If control fails, a robot's turning shoulder must be caught before its cables are overwound. A bolt under the shoulder strikes this piece at the rear of the column.

- Bolt head: 14 mm across, circling at 96 mm radius, from 3 mm below to 11 mm above the column's top face. It must be caught 173° either way from the front.
- Pocket in the column: 44.2 mm wide with R3.3 corners; back face 71 mm from the axis, 6 mm deep; floor 18 mm below the top face; open upward and to the rear.
- Two M6 threads in the back face, 16 mm either side of centre and 9 mm below the top face.
- The shoulder passes 9.5 mm above the top face.
- Load: 2.1 kN from the drive without a set. An overrun of about 73 J may spoil the piece.
- Replaceable from outside; 600 a year.

One finger can serve both directions if its width suits the angle. At 173° the bolt's centre is 96 × sin 7° = 11.7 mm off the middle. Less the 7 mm head radius, that leaves 4.7 mm a side, so the finger is 9.4 mm wide. It reaches 104 mm from the axis, past the whole head.

The top is 7 mm above the column, 2.5 mm under the shoulder, so 10 mm of height meets the head. Even if only that height carried the load and the root had no radius, 2.1 kN at 15.3 mm from the foot would give 2,100 × 15.3 / 147 = 219 MPa. S355 of this thickness yields at 345 and then bends a long way before it breaks, which is what an overrun needs.

The foot is 44 mm wide and 9 mm thick. It fills the pocket's width, so the pocket's sides take the sideways blow. The finger's root has R4.5. I mill the block from bar, tumble it and zinc plate it. Two M6 screws from the rear release it.

The model, in CadQuery:

```python
"""J1 stop block. J1 is the axis on which the shoulder turns.

It stands at x = y = 0, and +y is the rear. z = 0 is the robot's mounting face, 249 mm below the column's top face.
"""

import math
import cadquery as cq

TRAVEL = {"J1": (-170, 170), "J2": (-90, 165), "J3": (-90, 75), "J4": (-190, 190), "J5": (-120, 120), "J6": (-360, 360)}  # the controller counts J3 from the stretched arm, 0 to 165
OVERRUN = 3  # from a software limit to the hard stop of J1, J2, J3 and J5; J4 and J6 turn more than a full circle and have software limits only
CLEAR = {3: 3.4, 4: 4.5, 5: 5.5, 6: 6.6}
MAIN_BUFFER = (14, 10, 12)
J1_STOP_RADIUS = 96
STOP_SEAT_Y = 71
STOP_Z = (231, 256)
STOP_FOOT, STOP_REACH, STOP_CORNER, STOP_ROOT = (44, 9), 104, 3.5, 4.5  # the foot: width, thickness
STOP_FINGER = round(2 * J1_STOP_RADIUS * math.sin(math.radians(180 - TRAVEL["J1"][1] - OVERRUN)) - MAIN_BUFFER[0], 1)
STOP_SCREWS = [(16, 240), (-16, 240)]

half, front, finger = STOP_FOOT[0] / 2, STOP_SEAT_Y + STOP_FOOT[1], STOP_FINGER / 2
side = [(half, STOP_SEAT_Y, STOP_CORNER), (half, front, 1), (finger, front, STOP_ROOT), (finger, STOP_REACH, 2)]  # x, y, corner radius

block = (
    cq.Workplane("XY", origin=(0, 0, STOP_Z[0]))
    .polyline([(x, y) for x, y, r in side] + [(-x, y) for x, y, r in reversed(side)])
    .close()
    .extrude(STOP_Z[1] - STOP_Z[0])
)
for x, y, r in side:
    block = (
        block.edges("|Z")
        .filter(lambda e: math.hypot(abs(e.Center().x) - x, e.Center().y - y) < 0.01)
        .fillet(r)
    )

# screw holes, from the seat through the foot
result = (
    block.copyWorkplane(cq.Workplane("XZ", origin=(0, STOP_SEAT_Y, 0)))
    .pushPoints(STOP_SCREWS)
    .hole(CLEAR[6])
)
```
